A C19 connector has a soft outside, so its three contacts need a rigid, insulating home that keeps them in place. Datum: connector face z = 0, cable toward +z.

- Contact axes: x = ±6.5, y = -4, and x = 0, y = 4. Blades of 6 x 2 mm enter from the front.
- Each contact has a box of 9 x 5.4 mm from z = 18 to 20.5, and leaves 6.2 mm wide that reach forward to z = 5.3. It goes in from behind. A leaving blade pulls it forward with up to 16 N.
- A cover is pressed in from behind: a plate of 22 x 13.4 between z = 22 and 24, with a plug behind each box.
- Crimps reach back to z = 32; stray strands mustn't get to the surface.
- Soft plastic is then moulded round it at about 20 MPa. It fills the room behind the cover, round the crimps, but must not enter the chambers.
- Room: 26.5 x 18.5 mm between z = 1.5 and 21.5, 28.5 x 21 behind, as far as z = 32.
- 200,000 a year.

Heat from live contacts and 20 MPa of melt outside call for a stiff plastic: flame-retardant PBT with 30% glass, injection moulded. Everything opens along z, with 0.6° of draft except in the cover's short seat, so the tool needs no slides.

The front wall is 3.4 mm thick, with slots of 6.6 x 2.4 mm for the blades. Behind it are three chambers, 7 x 5.4 mm at the back. Each widens to a 9 mm seat at z = 18, and this step of 1 mm a side stops the contact's box from following the blade. The seat narrows slightly with its draft, so the box wedges.

The wall between the two lower chambers would be 6 mm thick; a pocket 2.4 mm wide thins it from the front, and the soft body keys into it. Two bores of 4.6 mm core the thick corners beside the upper chamber. Flutes on the outside lead the melt toward the face.

A skirt, 27 x 18.6 mm at its root, runs back to z = 32 round the crimps and keeps strands in.

The part in FreeCAD (millimetres):

```python
"""Contact housing."""

import math

import FreeCAD as App
import Part
from FreeCAD import Vector

DRAFT = 0.6  # degrees, along z
SLOT_W, SLOT_H, SLOT_PITCH, EARTH_OFFSET = 6.6, 2.4, 13, 8
POLES = [*[(side * SLOT_PITCH / 2, -EARTH_OFFSET / 2) for side in (-1, 1)], (0, EARTH_OFFSET / 2)]  # line, neutral, earth
CONTACT_T, CONTACT_BEND_R = 0.7, 0.7  # half-hard brass strip, which yields at 330 MPa or more
BOX_W = 9
BOX_H = 5.4
BOX_Z = 18
BOX_END = 20.5
BOX_R = CONTACT_BEND_R + CONTACT_T
CONNECTOR_CRIMP_Z = 32
COVER_Z, COVER_END = 22, 24
COVER_W, COVER_H = SLOT_PITCH + BOX_W, EARTH_OFFSET + BOX_H
HOUSING_W, HOUSING_H, HOUSING_R = 25.6, 17.6, 2.3  # at the skirt
HOUSING_Z, FRONT_WALL = 1.5, 3.4
CHAMBER_W, CHAMBER_R = 7, 0.4
SKIRT_W, SKIRT_H, SKIRT_R, SKIRT_Z = 27, 18.6, 3.2, 22.8
SKIRT_BORE = [(COVER_END, 0), (COVER_END + 1.2, 1.05), (CONNECTOR_CRIMP_Z, 1.15)]  # z, how much wider a side than the cover's seat
DIVIDER_W, DIVIDER_H, DIVIDER_Y, DIVIDER_L = 2.4, 4.4, -2.8, 12  # cores out the wall between line and neutral
FLUTE_D, FLUTES = 3, [(-HOUSING_W / 2, 0), (HOUSING_W / 2, 0), (0, -HOUSING_H / 2)]  # lead the melt to the face
CORING_D, CORINGS = 4.6, [(-8.3, 3.8), (8.3, 3.8)]


def rect(width, height, z):
    x, y = width / 2, height / 2
    return Part.makePolygon([Vector(x, y, z), Vector(-x, y, z), Vector(-x, -y, z), Vector(x, -y, z), Vector(x, y, z)])


def rounded_rect(width, height, radius, z):
    x, y = width / 2 - radius, height / 2 - radius
    centres = [(x, y), (-x, y), (-x, -y), (x, -y)]
    arcs = [
        Part.makeCircle(radius, Vector(cx, cy, z), Vector(0, 0, 1), 90 * i, 90 * (i + 1))
        for i, (cx, cy) in enumerate(centres)
    ]
    edges = []
    for i, arc in enumerate(arcs):
        edges += [Part.makeLine(arcs[i - 1].Vertexes[-1].Point, arc.Vertexes[0].Point), arc]
    return Part.Wire(edges)


def draft_over(length):
    """How far a drafted wall moves over a length along z."""
    return abs(length) * math.tan(math.radians(DRAFT))


def drafted_block(width, height, radius, z, end):
    """A block that narrows from z to end, with sharp corners if the radius is 0."""
    less = draft_over(end - z)
    if radius:
        sections = [
            rounded_rect(width, height, radius, z),
            rounded_rect(width - 2 * less, height - 2 * less, radius - less, end),
        ]
    else:
        sections = [rect(width, height, z), rect(width - 2 * less, height - 2 * less, end)]
    return Part.makeLoft(sections, True, True)


def at_points(shape, points):
    return [shape.translated(Vector(x, y, 0)) for x, y in points]


def cover_blank():
    """The cover's plate and its three plugs."""
    plate = Part.Face(rounded_rect(COVER_W, COVER_H, BOX_R, COVER_Z)).extrude(Vector(0, 0, COVER_END - COVER_Z))
    plug = Part.Face(rounded_rect(BOX_W, BOX_H, BOX_R, BOX_END)).extrude(Vector(0, 0, COVER_Z - BOX_END))
    return plate.multiFuse(at_points(plug, POLES)).removeSplitter()


def housing_outside():
    """The housing with its chambers still solid."""
    block = drafted_block(HOUSING_W, HOUSING_H, HOUSING_R, SKIRT_Z, HOUSING_Z)
    skirt = drafted_block(SKIRT_W, SKIRT_H, SKIRT_R, SKIRT_Z, CONNECTOR_CRIMP_Z)
    # the body keys into it
    divider = drafted_block(DIVIDER_W, DIVIDER_H, 0, HOUSING_Z, HOUSING_Z + DIVIDER_L)
    divider.translate(Vector(0, DIVIDER_Y, 0))
    # the flutes stop short of the cover's seat
    flute = Part.makeCone(
        FLUTE_D / 2, FLUTE_D / 2 + draft_over(BOX_END), BOX_END, Vector(0, 0, BOX_END), Vector(0, 0, -1)
    )
    sections = [
        rounded_rect(COVER_W + 2 * more, COVER_H + 2 * more, BOX_R + more, z)
        for z, more in SKIRT_BORE
    ]
    bore = Part.makeLoft(sections, True, True)
    outside = block.fuse(skirt).cut(divider)
    for tool in at_points(flute, FLUTES):
        outside = outside.cut(tool)
    return outside.cut(bore)


def blade_slots():
    return at_points(drafted_block(SLOT_W, SLOT_H, 0, HOUSING_Z, HOUSING_Z + FRONT_WALL), POLES)


def make_housing():
    floor = HOUSING_Z + FRONT_WALL
    housing = housing_outside()
    for slot in blade_slots():
        housing = housing.cut(slot)
    housing = housing.cut(cover_blank()).removeSplitter()
    for width, corner, end in ((CHAMBER_W, CHAMBER_R, floor), (BOX_W, BOX_R, BOX_Z)):  # the box wedges in its seat, against the step
        chamber = drafted_block(width, BOX_H, corner, BOX_END, end)
        for tool in at_points(chamber, POLES):
            housing = housing.cut(tool)
    depth = COVER_Z - floor
    coring = Part.makeCone(
        CORING_D / 2, CORING_D / 2 - draft_over(depth), depth, Vector(0, 0, COVER_Z), Vector(0, 0, -1)
    )
    for tool in at_points(coring, CORINGS):
        housing = housing.cut(tool)
    return housing.removeSplitter()


result = make_housing()
Part.show(result)
```
